Lower half of a post that carries one end of a planter's roof and winch. Heights are from the ground, distances from the tub's vertical axis.

- It stands inside a corner of the tub, where two walls meet at 120°. Their inner faces cross 190.4 mm from the axis. Walls and rim reach from 42 to 303 mm.
- Two M6 bolts come through the corner at 104 and 245 mm, 7.5 mm to the rear of its centre plane.
- The upper post is 30 mm wide and 18 mm thick, centred 175 mm from the axis. It overlaps this part from 415 to 465 mm, with its inner 9 mm. Two M6 bolts cross the lap on the centre plane, 11 mm above and below its middle.
- Worst load: 50 N on the roof's edge, 195 mm to the front or rear, all on this post.
- Outdoors; the ground is often wet.
- 5,000 a year.

The upper post fixes the section, so this is the same 30 × 18 mm spruce strip, with the grain upright. It is sawn to 400 mm and routed.

- **Foot:** at 65 mm, clear of the wet ground and 39 mm below the lower bolt.
- **Seat:** the two outer edges are bevelled at 30°, 4 mm across the face and 2.3 mm deep. They bear on both walls, so the bolts pull the post into the corner and it can't twist. The bevels stop at 303 mm, level with the rim, and run out within 4 mm above it.
- **Lap:** the inner half is cut away over 50 mm, which leaves a 9 mm tongue.
- **Strength:** the roof load bends the post by 50 × 195 = 9,750 N·mm. If the tongue took all of it at a bolt hole, the stress would be 9,750 / 1,336 = 7.3 MPa, modest for spruce.
- **Holes:** 6.6 mm for M6 bolts, all four square to the faces.

CAD program (CadQuery, mm):

```python
"""Left lower post. side: -1 left, 1 right. The bevels stop at the top of the rim, and run out as the cutter's cone.

The origin is in the middle of the lap, 440 mm above the ground and 175 mm from the tub's axis; x points right, y to the rear, z up.
"""

from math import radians, tan
import cadquery as cq

BOLT_HOLE = 6.6
POST_T = 18
POST_W = 30
POST_FOOT = 65
POST_BEVEL = 4
LAP_Z, LAP_L, LAP_BOLTS = 440, 50, (-11, 11)
SIDES = 6
TUB_H = 292
RIM_T = 11
POST_BOLTS, POST_BOLT_Y = (104, 245), 7.5
MITRE = 180 / SIDES
TAN_M = tan(radians(MITRE))
LOWER_POST_ENDS = (POST_FOOT - LAP_Z, LAP_L / 2)
BEVEL_END = TUB_H + RIM_T - LAP_Z


def bolt_holes(points):
    """Cutters for bolt holes along X, at (y, z) points."""
    return cq.Workplane("YZ").pushPoints(points).circle(BOLT_HOLE / 2).extrude(POST_T, both=True)


def lapped_post(ends, side):
    """A length of post with one side (-1 or 1) of its lap cut away."""
    lap = cq.Workplane("XY").box(POST_T / 2, POST_W, LAP_L).translate((side * POST_T / 4, 0, 0))
    return (
        cq.Workplane("XY", origin=(0, 0, ends[0]))
        .rect(POST_T, POST_W)
        .extrude(ends[1] - ends[0])
        .cut(lap)
        .cut(bolt_holes([(0, z) for z in LAP_BOLTS]))
    )


side = -1

face, depth = side * POST_T / 2, POST_BEVEL * TAN_M
post = lapped_post(LOWER_POST_ENDS, 1)
for y in (-POST_W / 2, POST_W / 2):
    bevel = (
        cq.Workplane("XY", origin=(0, 0, BEVEL_END))
        .polyline([(face, y - POST_BEVEL), (face, y + POST_BEVEL), (face - side * depth, y)])
        .close()
        .extrude(LOWER_POST_ENDS[0] - BEVEL_END)
    )
    run_out = cq.Solid.makeCone(
        POST_BEVEL, 0, depth, pnt=cq.Vector(face, y, BEVEL_END), dir=cq.Vector(-side, 0, 0)
    )
    post = post.cut(bevel).cut(cq.Workplane(obj=run_out))

result = post.cut(bolt_holes([(POST_BOLT_Y, z - LAP_Z) for z in POST_BOLTS]))
```
